- Carries a machine table along a rail 9 mm wide and 6.5 mm high, on two rows of 2 mm balls.
- Datum: rail's centre plane and foot.
- Table: rests at 10 mm height on a body 20 mm wide. Four M3 threads, 15 mm across by 10 mm along, 3 mm of full thread. The reference side must be recognisable.
- Loaded balls: centres at ±4.9 mm, 4.2 mm up, two contacts each at 45 degrees.
- Returning balls: unloaded, centres at ±8.1 mm, 4.2 mm up.
- End caps: M1.6 screws at ±5.2 mm, 8 mm up, reaching 1.9 mm in; pegs 1.45 mm thick and 1 mm long at ±8.2 mm, 8 mm up.
- Room: 19 mm along the rail, between the end caps, and at least 1.5 mm clear of the bed.
- Load: 2,550 N down, up or sideways.
- 100,000 a year, oiled.

The raceways must be hard while the thin parts around them stay tough, so the body is 16MnCr5, case-hardened at the raceways. It is parted off a drawn U profile, drilled and tapped soft, then ground.

At 18.9 mm long it holds nine or ten balls a row. With eight counted, a contact takes 2,550 / (2 × 8 × 0.707) = 225 N. The last 2 mm of each raceway is eased by up to 0.02 mm, so balls load gradually.

The channel clears the rail by 0.4 mm at the sides and 0.3 mm above. Return bores of 2.2 mm leave 0.8 mm of outer wall. The M3 holes are drilled 4.3 mm deep and stop 0.4 mm above them. Their floors must be finished flat, as drawn: the point of a common 118 degree drill reaches 0.75 mm deeper and would break into the return bores.

A shallow band along the top leaves two lands for the table, so less area is ground. A fine groove marks the reference side.

The model, in FreeCAD:

```python
"""Body."""

import FreeCAD as App
import Part
from FreeCAD import Vector
import math

BALL_D = 2
RACE_X, RACE_Z = 4.9, 4.2  # centre of a loaded row
ARCH_R, CONTACT, RACE_PLAY = 0.54 * BALL_D, 45, 0.001  # Gothic arch, and the play at each contact
TURN_R, RETURN_D, MOUTH_D = 1.6, 2.2, 2.5  # turn, return bore, and the lead-in of bores and raceways
CROWN, CROWN_L = 0.02, 2  # relief at the ends of the body's raceways, which loads each ball gradually
RETURN_X = RACE_X + 2 * TURN_R
BODY_W, BODY_L, TOP_Z, BOTTOM_Z, BODY_CHAMFER = 20, 18.9, 10, 2, 0.4
BAND_W, BAND_DEPTH = 9, 0.3  # relief between the two lands
MARK_Z, MARK_W, MARK_DEPTH = 5.6, 0.4, 0.15  # groove that marks the datum side
CHANNEL_W, CHANNEL_Z, CHANNEL_R = 9.8, 6.8, 1
MOUNT_X, MOUNT_Y, MOUNT_D, MOUNT_CORE, MOUNT_CSK = 15, 10, 3, 2.5, 3.3
MOUNT_TAPPED, MOUNT_DRILLED = 3.5, 4.3  # 3 of full thread and the lead of a bottoming tap
SCREW_X = 5.2
SCREW_Z = 8
SCREW_D = 1.6
SCREW_PITCH = 0.35
SCREW_TAPPED = 3
SCREW_DRILLED = 3.6
PEG_X = 8.2
PEG_Z = 8
PEG_HOLE = 1.5
PEG_DRILLED = 1.5


def raceway(x, y, grow=0):
    """The room of a loaded row: four arcs with offset centres, which meet each ball at the contact angle."""
    radius = ARCH_R + RACE_PLAY + grow
    offset = ARCH_R - BALL_D / 2
    contact = math.radians(CONTACT)
    corner = math.sqrt(radius**2 - (offset * math.sin(contact)) ** 2) - offset * math.cos(contact)

    def point(distance, angle):
        a = math.radians(angle)
        return Vector(x + distance * math.cos(a), y, RACE_Z + distance * math.sin(a))

    return Part.Wire([
        Part.Arc(point(corner, a), point(radius - offset, a + CONTACT), point(corner, a + 90)).toShape()
        for a in (0, 90, 180, 270)
    ])


def body_section():
    """The outline of the body at its near face, without the channel."""
    side, band = BODY_W / 2, BAND_W / 2
    outline = [
        (-side + BODY_CHAMFER, BOTTOM_Z),
        (side - BODY_CHAMFER, BOTTOM_Z),
        (side, BOTTOM_Z + BODY_CHAMFER),
        (side, MARK_Z - MARK_W / 2),
        (side - MARK_DEPTH, MARK_Z - MARK_W / 2),
        (side - MARK_DEPTH, MARK_Z + MARK_W / 2),
        (side, MARK_Z + MARK_W / 2),
        (side, TOP_Z - BODY_CHAMFER),
        (side - BODY_CHAMFER, TOP_Z),
        (band, TOP_Z),
        (band - BAND_DEPTH, TOP_Z - BAND_DEPTH),
        (-band + BAND_DEPTH, TOP_Z - BAND_DEPTH),
        (-band, TOP_Z),
        (-side + BODY_CHAMFER, TOP_Z),
        (-side, TOP_Z - BODY_CHAMFER),
        (-side, BOTTOM_Z + BODY_CHAMFER),
    ]
    points = [Vector(x, -BODY_L / 2, z) for x, z in outline]
    return Part.Face(Part.makePolygon(points + points[:1]))


along = Vector(0, BODY_L, 0)
body = body_section().extrude(along)

channel = Part.makeBox(CHANNEL_W, BODY_L, CHANNEL_Z, Vector(-CHANNEL_W / 2, -BODY_L / 2, 0))
top_edges = [e for e in channel.Edges if e.BoundBox.ZMin > CHANNEL_Z - 0.01 and e.BoundBox.YLength > 1]
body = body.cut(channel.makeFillet(CHANNEL_R, top_edges))

rows = []
straight = BODY_L - 2 * CROWN_L
for side in (-1, 1):
    rows.append(Part.Face(raceway(side * RACE_X, -straight / 2)).extrude(Vector(0, straight, 0)))
    for end in (-1, 1):  # crowning
        inner = raceway(side * RACE_X, end * straight / 2)
        outer = raceway(side * RACE_X, end * BODY_L / 2, CROWN)
        rows.append(Part.makeLoft([inner, outer], True, True))
    rows.append(Part.makeCylinder(RETURN_D / 2, BODY_L, Vector(side * RETURN_X, -BODY_L / 2, RACE_Z), along))
body = body.cut(rows).removeSplitter()

holes = []
down = Vector(0, 0, -1)
for x in (-MOUNT_X / 2, MOUNT_X / 2):
    for y in (-MOUNT_Y / 2, MOUNT_Y / 2):
        top = Vector(x, y, TOP_Z)
        holes.append(Part.makeCone(MOUNT_CSK / 2, 0, MOUNT_CSK / 2, top, down))
        holes.append(Part.makeCylinder(MOUNT_D / 2, MOUNT_TAPPED, top, down))
        holes.append(Part.makeCylinder(MOUNT_CORE / 2, MOUNT_DRILLED, top, down))
for end in (-1, 1):  # the body's near and far face
    y = end * BODY_L / 2
    inward = Vector(0, -end, 0)
    for side in (-1, 1):
        screw = Vector(side * SCREW_X, y, SCREW_Z)
        holes.append(Part.makeCylinder(SCREW_D / 2, SCREW_TAPPED, screw, inward))
        holes.append(Part.makeCylinder((SCREW_D - SCREW_PITCH) / 2, SCREW_DRILLED, screw, inward))
        holes.append(Part.makeCylinder(PEG_HOLE / 2, PEG_DRILLED, Vector(side * PEG_X, y, PEG_Z), inward))
        for x in (RACE_X, RETURN_X):
            mouth = Vector(side * x, y, RACE_Z)
            holes.append(Part.makeCone(MOUTH_D / 2, MOUTH_D / 4, MOUTH_D / 4, mouth, inward))

result = body.cut(holes).removeSplitter()
Part.show(result)
```
